One distance piece is wanted for three places on a site robot: under the cabinet body, behind the brackets for cable chain and hose, and behind a chain's end.

- Distance between the joined faces: 31 mm everywhere
- An M6 screw passes through and clamps it with up to 10 kN, less on plastic
- The faces are steel, aluminium or a chain's plastic end, from 3 mm thick, with 6.6 mm or M6 holes
- The screw's head is 10 mm across, or countersunk in a bracket
- It must go on either way round, without tools
- Damp concrete dust, outdoors in transport
- 1,680 a year

The screw's clamp is the load that counts. A tube only as wide as the screw's head, 10 mm with a 7 mm bore, has 40 mm² and would stand at 250 MPa, close to the yield of 6061-T6. At 16 mm outside it has 163 mm² and 61 MPa. The wider foot also spreads the load on thin sheet and steadies the brackets against tipping.

The bore of 7 gives an M6 screw half a millimetre all round, so it drops through even if the holes are slightly off.

With plain square ends and no step, there is no wrong way round. So the part is just thick-walled tube, sawn to 31 mm. Tumbling takes off the burrs, which would otherwise hold the faces apart, and anodising protects it from rain in transport. Damp concrete dust is alkaline and slowly etches anodised aluminium, but the thick wall can spare some: with 1 mm gone all round the outside, 115 mm² would still stand at only 87 MPa. One length in all three places makes a single batch.

CAD program (CadQuery, mm):

```python
"""Spacer."""

import cadquery as cq

SPACER_D, SPACER_BORE, SPACER_H = 16, 7, 31

outside = SPACER_D
bore = SPACER_BORE
length = SPACER_H

result = cq.Workplane("XY").circle(outside / 2).circle(bore / 2).extrude(length)
```
